At a transfer station, microplates are set down on four corner blocks by a robot and by a handler. Eight of these pieces, two at each corner, guide a plate into place and also hold the blocks down. That makes 800 a year.

Measured from the block's top, where the plate rests:
- Block: 10 mm high, with a 3.2 mm hole.
- Base plate below it: 5 mm thick, threaded M3 right through; nothing may stand out underneath.
- A seated plate's side should have 0.4 mm of play. With the plate centred, its side is 2.9 mm from the hole's axis.
- Plates arrive up to 1.5 mm off centre and must slide home by their own weight.
- It is tightened from above, with its tip left smooth.

Wiped with alcohol now and then.

The play fixes the diameter: 2.9 mm less 0.4 mm is a radius of 2.5 mm, so the head is 5 mm across. It stands 8 mm high. The lower half is straight and locates the plate; the upper half is a cone that narrows to 2 mm. At its tip the plate has 1.9 mm of room, more than the 1.5 mm by which it may be off, and the flank is steep, about 21 deg from upright, so the plate slides down it.

A screw's socket would spoil the tip. Instead a 1.6 mm cross hole, 2 mm above the block, takes a tommy bar.

The head's flat underside clamps the block. The stud is 14.5 mm long: 10 mm through the block and 4.5 mm into the base plate, which stops 0.5 mm short of its underside. Only the last 6.5 mm are threaded.

Stainless 303 turns cleanly and stands alcohol. The whole piece is turned from rod, stud first and cone after, and then cross-drilled.

The model, in FreeCAD:

```python
"""Nest pin."""

import FreeCAD as App
import Part
from FreeCAD import Vector

PIN_D = 5
PIN_H = 8
PIN_TIP = 2
PIN_STUD = 14.5
PIN_TOMMY = 1.6


def turned(profile):
    """A half section of (diameter, z) points, revolved about z."""
    points = [Vector(d / 2, 0, z) for d, z in profile]
    face = Part.Face(Part.makePolygon(points + points[:1]))
    return face.revolve(Vector(0, 0, 0), Vector(0, 0, 1), 360)


def pin_profile():
    return [(0, -PIN_STUD), (2.2, -PIN_STUD), (3, 0.4 - PIN_STUD), (3, 0), (PIN_D, 0), (PIN_D, PIN_H / 2), (PIN_TIP, PIN_H), (0, PIN_H)]


pin = turned(pin_profile())
tommy = Part.makeCylinder(PIN_TOMMY / 2, 2 * PIN_D, Vector(-PIN_D, 0, PIN_H / 4), Vector(1, 0, 0))
pin = pin.cut(tommy)  # for a tommy bar

result = pin
Part.show(result)
```
